The black dish on the outside of a mower's wheel carries a thin white line as decoration. The line fills a circular groove in the dish, between radii of 59 and 62 mm at the floor and 1.2 mm deep.

It may stand up to 2 mm above the groove's lips. It carries no load, but brushes past grass and edging and must keep its colour in sun and wet. Four wheels per mower call for 120,000 rings a year.

Paint in a groove would need masking and would wear, so the line is a separate ring, moulded in white ASA, which keeps its colour outdoors. It is glued into the groove.

The ring runs from 59.1 to 61.9 mm radius, leaving 0.1 mm on each side for glue and for differences in shrinkage. It is 2 mm high, so 0.8 mm shows above the lips. Both visible edges are rounded by 0.8 mm, which lets grass slide over them. The sides taper slightly toward the front, and the mould parts at the flat back, where the parting line is hidden.

The part in CadQuery (millimetres):

```python
"""Trim ring, about the wheel's axis. z points outward from the ring's front: the groove's floor is at z = -2, its lips at z = -0.8."""

import cadquery as cq

trim = (
    cq.Workplane("XZ")
    .polyline([(59.1, -2), (61.9, -2), (61.8, 0), (59.2, 0)])
    .close()
    .revolve(360, (0, 0, 0), (0, 1, 0))
    .faces(">Z")
    .edges()
    .fillet(0.8)
)

result = trim
```
